- The job: cover the bare inside of a case's rear wall, so that a drone being lifted in or out isn't scuffed.
- Heights count from the case's bottom edge, x from the middle of the 1,070 mm wall.
- Profiles frame the wall: 22 mm in from each end, 22 up from the bottom, and down to 520 at the top.
- Handle dishes, 120 x 72, come through at x = ±352, 273 up. Rivet tails surround them at ±24 and ±70 across, ±44 up and down, and at ±70 on the centre line.
- Wheel housings, 64 wide and 92 high, stand at x = ±305. Tails at ±41, 40 and 100 up.
- Hinge tails at ±13 from x = 0 and ±390, 498 up.
- Tails spread 9.8 mm wide and stand 4 mm high.
- The packed motors are 20 mm from the board.
- Light contact only; 60 a year.

Only light rubbing has to be stopped, so a thin soft sheet is enough. I use 6 mm foam, laser-cut and stuck to the board. It leaves 14 mm to the motors.

The sheet is 1,025 x 497 mm, which keeps it 0.5 mm short of the profiles on every side. It can then be stuck down flat without riding up on a metal edge.

The openings are 121 x 73 mm for the handle dishes and 65 mm wide for the wheel housings. Thirty-four holes of 10 mm go round the rivet tails, 0.1 mm clear of their spread legs. The narrowest strip of foam, between a handle opening and its rivets, is 2.5 mm wide.

The tails set the thickness. From 3 mm foam they would stand out by 1 mm. The packed aircraft stays well away from them, but one being lifted in or out can swing against the wall, and would scrape on bare metal. In 6 mm foam the tails lie 2 mm below its face.

The model, in CadQuery:

```python
"""Rear lining. y counts from the floor under the case, whose bottom edge is at y = 23.5."""

import cadquery as cq

CASE_L = 1070
BOX_H = 538
LEG = 1.5
FLOOR_FOOT_H = 25  # two feet and the wheels keep the ball corners off the floor
BASE_Z = FLOOR_FOOT_H - LEG  # underside of the box
RIM_Z = BASE_Z + BOX_H
ANGLE = 22
RIM_H = 18
CUT_GAP = 0.5  # left between the foam and the profiles, and on each side of a wheel housing
LINING = 6  # the rivet tails, 4 high, lie below its face
RIVET_RELIEF = 10
HANDLE_DISH = (120, 72)
HANDLE_RIVETS = [(x, y) for x in (-70, -24, 24, 70) for y in (-44, 44)] + [(-70, 0), (70, 0)]
HANDLE_X, HANDLE_Z = 352, BASE_Z + 273
HANDLES = [(-HANDLE_X, HANDLE_Z), (HANDLE_X, HANDLE_Z)]
HINGE_X = (-390, 0, 390)
HINGE_PANEL_RIVETS = [(-13, -40), (13, -40)]
WHEEL_X = (-305, 305)
WHEEL_BOX = (64, 92, 72)  # wide, high, deep
WHEEL_WALL_RIVETS = [(x, y) for x in (-41, 41) for y in (40, 100)]
WHEEL_GAP = WHEEL_BOX[0] + 2 * CUT_GAP


def spread(centres, pattern):
    return [(cx + x, cy + y) for cx, cy in centres for x, y in pattern]


def on_rim(places):
    return [(x, RIM_Z) for x in places]


def panel_rivets():
    """Through a fitting and the bare panel."""
    return (
        spread(HANDLES, HANDLE_RIVETS)
        + spread(on_rim(HINGE_X), HINGE_PANEL_RIVETS)
        + spread([(x, BASE_Z) for x in WHEEL_X], WHEEL_WALL_RIVETS)
    )


def openings(places, width, height):
    return cq.Workplane("XY").pushPoints(places).rect(width, height).extrude(LINING).edges("|Z").fillet(4)


def wall_sheet(inset, low, high):
    """A wall's sheet with the openings for its dishes and wheels."""
    return (
        cq.Workplane("XY")
        .moveTo(0, (low + high) / 2)
        .rect(CASE_L - 2 * inset, high - low)
        .extrude(LINING)
        .cut(openings(HANDLES, HANDLE_DISH[0] + 1, HANDLE_DISH[1] + 1))
        .cut(openings([(x, BASE_Z) for x in WHEEL_X], WHEEL_GAP, 2 * WHEEL_BOX[1] + 1))
    )


sheet = wall_sheet(ANGLE + CUT_GAP, BASE_Z + ANGLE + CUT_GAP, RIM_Z - RIM_H - CUT_GAP)
rivet_holes = cq.Workplane("XY").pushPoints(panel_rivets()).circle(RIVET_RELIEF / 2).extrude(LINING)

result = sheet.cut(rivet_holes)
```
